Two side ports of an ultra-high-vacuum cross, 100 pieces a year, need a CF40 connection whose bolt holes keep a set angle. All depths count from the sealing face. The mating instrument has an ISO 3669 flange: 70 mm outside, 12.7 mm thick, six 6.7 mm holes on a 58.7 mm circle, the first 30 degrees from the cross's long axis. Between the two goes a copper gasket, 48.15 mm outside and 2 mm thick, centred by a 48.3 mm recess and cut by an edge of 41.9 mm diameter, 0.65 mm down. Behind, a steel tube of 38.4 mm bore ends at 4.8 mm; its last 7.4 mm is turned to 41.4 mm. Tightening presses the edge with 46 kN. The inside must hold ultra-high vacuum without trapped gas, bakes reach 450 °C, and helium must get to the gasket's rim in the closed joint.

The tube nearly fills the knife circle, and that governs the section. The counterbore is 41.5 mm, 0.1 mm over the tube's end and still inside the 41.9 mm edge. The 46 kN therefore runs through solid flange out to the bolts, not into the tube.

The tube stops on a shoulder at 4.8 mm. In front of it a 40 mm mouth narrows at 45 degrees to a lip with a 1.5 mm land, which is fused to the tube from inside. An outside weld would leave a crevice that feeds gas into the vacuum.

316LN keeps the edge sharp through bakes. At 100 a year the flange is turned from bar, then drilled and grooved in one milling set-up.

The two leak-check grooves run along the cross's long axis, midway between holes. They are 0.5 mm deep, which opens the gasket's rim to helium without touching the edge 0.65 mm down.

The part in FreeCAD (millimetres):

```python
"""Fixed flange."""

import FreeCAD as App
import Part
from FreeCAD import Vector
import math

TUBE_D = 42.4  # cold drawn, EN ISO 1127 D4/T4
TUBE_WALL = 2
TUBE_BORE = TUBE_D - 2 * TUBE_WALL


class CF40:
    d = 70
    thick = 12.7
    holes = 6
    hole_d = 6.7
    bolt_circle = 58.7
    recess_d = 48.3
    knife_d = 41.9


KNIFE_DEPTH = 0.65
FLOOR_DEPTH = 1.2
OUTER_FLANK = 20  # degrees from the face
INNER_FLANK = 30  # degrees from the axis
ROOT_W, ROOT_SLOPE = 1, 5  # the flank flattens at the recess wall, deeper than the gasket goes
CF40.mouth_d = 40
CF40.shoulder = 4.8  # face to the tube's end, under the weld
LIP = 1.5  # land of the weld lip, and the least depth of its weld
CF40.seat_d = 41.5  # counterbore for the spigot
SEAT_CHAMFER = 0.75  # clears the spigot's run-out
RIM_CHAMFER = 0.4
EDGE_BREAK = 0.25
RIM_GROOVE_R, RIM_GROOVE_DEPTH = 0.75, 0.3
LEAK_GROOVE_R, LEAK_GROOVE_DEPTH = 1.5, 0.5


def flank_point(cf, d):
    """Radius and height of the knife's outer flank at diameter d."""
    return d / 2, -KNIFE_DEPTH - (d - cf.knife_d) / 2 * math.tan(math.radians(OUTER_FLANK))


def recess_mouth(cf):
    """Half section of the chamfer that leads the gasket into its recess."""
    wall = cf.recess_d / 2
    return [(wall + EDGE_BREAK, 0), (wall, -EDGE_BREAK)]


def recess_root(cf):
    """Half section from the foot of the recess wall to the foot of the outer flank."""
    r, z = flank_point(cf, cf.recess_d - 2 * ROOT_W)
    return [(r + ROOT_W, z - ROOT_W * math.tan(math.radians(ROOT_SLOPE))), (r, z)]


def throat(cf):
    """Half section from the knife's tip over floor and mouth to the back of the weld lip."""
    tip, mouth, bore = cf.knife_d / 2, cf.mouth_d / 2, TUBE_BORE / 2
    floor, lip = -FLOOR_DEPTH, LIP - cf.shoulder
    return [(tip, -KNIFE_DEPTH),
            (tip - (FLOOR_DEPTH - KNIFE_DEPTH) * math.tan(math.radians(INNER_FLANK)), floor),
            (mouth + EDGE_BREAK, floor), (mouth, floor - EDGE_BREAK),
            (mouth, lip + mouth - bore), (bore, lip), (bore, -cf.shoulder)]


def tube_seat(cf, back, lead):
    """Half section of the counterbore, from the shoulder over its lead-in to the back face."""
    seat = cf.seat_d / 2
    return [(seat, -cf.shoulder), (seat, lead - back), (seat + lead, -back)]


def bolt_holes(cf):
    """The holes straddle the leak-check grooves, which lie along x."""
    angles = [math.radians((360 * i + 180) / cf.holes) for i in range(cf.holes)]
    return [Part.makeCylinder(cf.hole_d / 2, cf.thick,
                              Vector(cf.bolt_circle / 2 * math.cos(a),
                                     cf.bolt_circle / 2 * math.sin(a), -cf.thick))
            for a in angles]


def flange_disc(cf):
    """Disc with rim groove, bolt holes and leak-check grooves; its face is z = 0."""
    disc = Part.makeCylinder(cf.d / 2, cf.thick, Vector(0, 0, -cf.thick))
    disc = disc.cut(bolt_holes(cf))
    rim_edges = [e for e in disc.Edges
                 if isinstance(e.Curve, Part.Circle) and e.Curve.Radius > cf.hole_d]
    disc = disc.makeChamfer(RIM_CHAMFER, rim_edges)
    hole_edges = [e for e in disc.Edges
                  if isinstance(e.Curve, Part.Circle) and e.Curve.Radius < cf.hole_d]
    disc = disc.makeChamfer(EDGE_BREAK, hole_edges)
    rim_groove = Part.makeTorus(cf.d / 2 + RIM_GROOVE_R - RIM_GROOVE_DEPTH, RIM_GROOVE_R,
                                Vector(0, 0, -cf.thick / 2))
    leak_groove = Part.makeCylinder(LEAK_GROOVE_R, cf.d,
                                    Vector(-cf.d / 2, 0, LEAK_GROOVE_R - LEAK_GROOVE_DEPTH),
                                    Vector(1, 0, 0))
    return disc.cut(rim_groove).cut(leak_groove)


cf = CF40

points = [(0, 0), *recess_mouth(cf), *recess_root(cf), *throat(cf),
          *tube_seat(cf, cf.thick, SEAT_CHAMFER), (0, -cf.thick), (0, 0)]
section = Part.Face(Part.makePolygon([Vector(r, 0, z) for r, z in points]))
opening = section.revolve(Vector(0, 0, 0), Vector(0, 0, 1), 360)
flange = flange_disc(cf).cut(opening)

result = flange
Part.show(result)
```
